Users fill the tank of a window cleaning robot from below and then close it with this plug. Datum: the port's centre on the tank's outer face.
- Port: 10 mm bore, 4.8 mm long, open into the tank behind.
- A second hole of 2.6 mm through the 1.8 mm wall, 10 mm away in +y, is there so that the plug can't be lost.
- A rim 1.2 mm high frames both holes: 14.6 × 20.6 mm inside, its middle at y = 2.5.
- The glass is 15.5 mm from the face, and nothing may touch it.
- Suction outside and water inside push the plug out with about 0.5 N.
- It is opened with wet fingers before most cleanings, and must seal against water with mild cleaner.
- Yearly need: 60,000.

A plug that seals by its own squeeze, hundreds of times, wants silicone, moulded in one piece with its tether.

The stopper is 10.3 mm across in the 10 mm bore. It is a hollow cup with a wall of about 2 mm, so it gives way when pushed in. Behind the bore it swells to 10.7 mm, and this bead resists the 0.5 N that pushes outward. The end tapers to find the hole.

A second stud, 2.9 mm thick with a 3.3 mm bead, stays in the small hole and keeps the plug on the robot. A plate of 14 × 20 × 1.6 mm joins the two and lies inside the rim with 0.3 mm around it, so it can't turn.

For wet fingers there is a tab 10 mm wide and 7 mm high. It ends 8.6 mm from the face, which leaves 6.9 mm to the glass.

The part in CadQuery (millimetres):

```python
"""Fill plug."""

import cadquery as cq

DRAFT = 1
SEAT_Z = 18.5
PANEL_Z = 15.5
PORT_D = 10
PORT_FRAME = (17, 23, 2.5)
TETHER_Y = 10
PLUG_TAB = 7
TANK_WALL = 1.8


def turned(*profile, y=0):
    """A profile of (radius, z) revolved about the vertical axis at y."""
    return (
        cq.Workplane("XZ", origin=(0, y, 0))
        .polyline(profile)
        .close()
        .revolve(360, (0, 0), (0, 1))
    )


r, neck = PORT_D / 2 + 0.15, SEAT_Z + TANK_WALL - PANEL_Z

flange = (
    cq.Workplane("XY", origin=(0, PORT_FRAME[2], 0))
    .rect(PORT_FRAME[0] - 3, PORT_FRAME[1] - 3)
    .extrude(-1.6)
    .edges("|Z")
    .fillet(1.5)
)
plug = turned(
    (0, 0), (r, 0), (r, neck), (r + 0.2, neck + 0.3), (r - 0.7, neck + 1.5),
    (r - 1.8, neck + 1.5), (r - 2, 0.4), (0, 0.4),
)
tether = turned(
    (0, 0), (1.45, 0), (1.45, TANK_WALL), (1.65, TANK_WALL + 0.3),
    (0.8, TANK_WALL + 2), (0, TANK_WALL + 2),
    y=TETHER_Y,
)
tab = (
    cq.Workplane("XY", origin=(0, -6, -1.6))
    .placeSketch(cq.Sketch().rect(10, 2.2).vertices().fillet(0.5))
    .extrude(-PLUG_TAB, taper=DRAFT)
)

result = flange.union(plug).union(tether).union(tab)
```
